Trays of 600 x 500 mm stand on removable shelves in a vacuum oven. All three levels use the same shelf.
- It carries 34 kg, spread out, at up to 220 °C.
- Steel rails on the side walls stand 702 mm apart. Four clips, 14 mm wide, reach 37 mm inward from them and carry the shelf from below. They are centred 82 and 527 mm forward of the back wall.
- The chamber is 610 mm deep to the door.
- Levels are 150 mm apart, with goods up to 110 mm high.
- The user slides the shelf forward to reach the goods. It must stop before it leaves the rear clips, yet lift out by hand without tools.
- Vacuum to 0.013 mbar: nothing that gives off gas.
- The shelf must stay free between the rails when hot.
- 450 a year.

I fold the shelf from one sheet of bare stainless steel 304, 2.28 mm thick. It weighs 1426 mm² x 699 mm x 7.93 g/cm³ = 7.9 kg, which can be lifted out by hand, and has no coating to give off gas.

Front and rear edges are folded down 18 mm. They matter for sag. With the shelf's own 77 N the load is 411 N: 5 x 411 N x 699³ / (384 x 180 000 x 7580) = 1.3 mm hot, against about 17 mm for a flat sheet. That is at the folds. Between them the sheet's middle hangs lower, by 5 x 411 N x 588³ / (384 x 180 000 x 690) = 8.8 mm at most. The folds still leave 150 - 18 - 1.3 = 131 mm between levels, and the middle 150 - 2.3 - 1.3 - 8.8 = 138 mm, for 110 mm goods.

The rear fold is also the stop. After 69 mm of travel it meets the rear clips, and the user must lift the shelf to take it out.

At 699 mm wide it has 1.5 mm at each side. Hot, it grows as much as the chamber, which is of the same steel. That leaves 3 mm in all for the side walls, which the vacuum draws in. Each has a steel rib every 100 mm, which with its strip of wall has 225 000 mm⁴. Even with free ends it bends only 5 x 10.1 N/mm x 615⁴ / (384 x 180 000 x 225 000) = 0.5 mm, and the sheet between ribs 0.1 mm more. Both walls together take 1.2 mm, so the shelf stays free. Its depth is 597 mm.

If the whole width bends together, the goods alone put 334 x 699 / 8 / 462 mm³ = 63 MPa in the folds. An aluminium shelf would weigh only 2.7 kg, but aluminium creeps at these temperatures: under lasting load 5052 is allowed only about 16 MPa at 205 °C, a quarter of this, so it would sag for good. That is why I use stainless steel. With its own weight the stress is 411 x 699 / 8 / 462 = 78 MPa, against a yield strength of about 120 MPa at 220 °C. It still needs a long test under load, hot. I ask the clips' designer to reckon with 411 / 4 = 103 N on each clip, not the 90 N of an aluminium shelf. When the loaded shelf is drawn forward to its stop, its middle is 290 mm ahead of the rear clips, and each front clip carries 411 x 290 / 445 / 2 = 134 N.

CAD program (CadQuery, mm):

```python
"""Shelf. Both edges are folded down; the rear one stops at the rear clips, so that the shelf can't be drawn off them.

The origin is the middle of its top, 302.5 mm forward of the back wall when the shelf is in place.
"""

import cadquery as cq

GA13 = 2.28  # stainless steel 304: aluminium would creep under load at 220 C

SHELF_W = 699
SHELF_D = 597
SHELF_EDGE = 18

inside = (
    cq.Workplane("XY", origin=(0, 0, -SHELF_EDGE))
    .box(SHELF_W, SHELF_D - 2 * GA13, SHELF_EDGE - GA13, centered=(True, True, False))
    .edges("|X and >Z")
    .fillet(GA13)
)

result = (
    cq.Workplane("XY", origin=(0, 0, -SHELF_EDGE))
    .box(SHELF_W, SHELF_D, SHELF_EDGE, centered=(True, True, False))
    .edges("|X and >Z")
    .fillet(2 * GA13)
    .cut(inside)
)
```
